Needed: a pin that keeps a rocking link seated against the tail of a caulking gun's drive plate, with a small spring to hold the two together.

Datum: the plate's front face, measured along the pin.
- The plate is 3.5 mm thick, with a 4.6 mm hole. At rest the pin lies 4° off square to it, and the link rocks up to 13.5° further the same way.
- The link's face lies 5.7 mm behind the datum and has a 3.0 mm hole, 5 mm deep, to anchor in.
- Spring: 9 mm outside, 7.4 mm inside, 8.9 mm long when fitted. It pushes with 5 N between the plate and the pin's front end, and must stay centred there.
- The front end travels 8.9 mm forward into a pocket 16.5 mm high. At rest it may reach at most 13.5 mm ahead of the datum.
- Damp; 100,000 a year.

Only 5 N acts on this pin, so cheap cold-headed C10C with zinc plating is enough.

The head is 9 mm across, as wide as the spring, and 3 mm high. Behind it a pilot, 7 mm across and 1 mm long, centres the spring's 7.4 mm bore, and a short cone leads down to the shank.

The shank is 3.03 mm, the mean of a knurl at the tip, pressed into the link's 3.0 mm hole. In the plate's 4.6 mm hole it has about 1.6 mm of play. Tilted by 4° + 13.5° = 17.5°, it takes up 3.03/cos 17.5° + 3.5 × tan 17.5° = 4.3 mm of that hole, so the link can rock without the pin binding.

At 23 mm long, the pin fills the 5 mm hole, and its crown stands about 12 mm ahead of the plate, inside the limit. The head is domed, which suits heading and leaves no sharp edge at the front, where it runs into the pocket; its square rim faces back. A 0.4 mm chamfer starts the tip in its hole.

CAD program (CadQuery, mm):

```python
"""Guide pin. Along z from the crown of its domed head; the pilot behind the head centres the spring."""

import cadquery as cq

GUIDE_HEAD_D = 9
GUIDE_HEAD_H = 3
GUIDE_L = 23
GUIDE_PILOT_D = 7
GUIDE_PILOT_L = 1
GUIDE_CHAMFER = 0.4
GUIDE_D = 3.03  # the mean of a knurl whose crests measure 3.2

pilot_r, pilot_z = GUIDE_PILOT_D / 2, GUIDE_HEAD_H + GUIDE_PILOT_L
pin = (
    cq.Workplane("XZ")
    .ellipseArc(GUIDE_HEAD_D / 2, GUIDE_HEAD_H, 270, 360)
    .lineTo(pilot_r, GUIDE_HEAD_H)
    .lineTo(pilot_r, pilot_z)
    .lineTo(GUIDE_D / 2, pilot_z + GUIDE_PILOT_L)
    .lineTo(GUIDE_D / 2, GUIDE_L - GUIDE_CHAMFER)
    .lineTo(GUIDE_D / 2 - GUIDE_CHAMFER, GUIDE_L)
    .lineTo(0, GUIDE_L)
    .close()
    .revolve(360, (0, 0, 0), (0, 1, 0))
)

result = pin
```
